Each phase of a 400 V rectifier input has a choke that carries mains current with switching ripple on it. This brief is for the choke's core, which lies flat over the circuit board.

- Current: 12 A rms, so 17 A at the sine's peak. The core mustn't saturate there.
- Inductance: about 260 µH at low current.
- Winding: 44 turns of 1.7 mm enamelled wire all round the core, adding 2.5 mm on every face. A passage of at least 18 mm must stay open through the middle for potting.
- The winding's two ends go straight down into board holes 35.5 mm apart, on either side of the centre.
- Room for the wound choke: a radius of 29.2 mm about its centre, and 32 mm of height above the board, which includes a 1.6 mm base.
- Number: 30,000 a year.

A closed ring keeps the field inside and suits a winding all round. Ferrite would need a cut gap to stand 17 A, so I take pressed iron-silicon-aluminium powder of permeability 60, whose gap is spread between the grains.

The ring is 47 mm outside, 24 mm inside and 18 mm high. Its section is about 205 mm² and its mean path 111.5 mm, which gives 4π x 10⁻⁷ x 60 x 44² x 205 mm² / 111.5 mm = 268 µH. At 17 A the flux density stays below 4π x 10⁻⁷ x 60 x 44 x 17 / 0.1115 = 0.51 T, about half of what this powder can carry.

The mean diameter is 35.5 mm, so the wire ends drop straight into their holes. Wound, the choke has a radius of 26 mm and stands 24.6 mm high with its base, and leaves 19 mm open in the middle.

Edges rounded to 1.5 mm and an epoxy coat protect the wire's enamel.

The model, in CadQuery:

```python
"""Boost core. The origin is the middle of the ring, 13.1 mm above the board; z points up."""

import cadquery as cq

BOOST_CORE = (47, 24, 18)
CORE_EDGE = 1.5

outside, bore, high = BOOST_CORE

result = (
    cq.Workplane("XY")
    .circle(outside / 2)
    .circle(bore / 2)
    .extrude(high / 2, both=True)
    .faces("|Z")
    .edges()
    .fillet(CORE_EDGE)
)
```
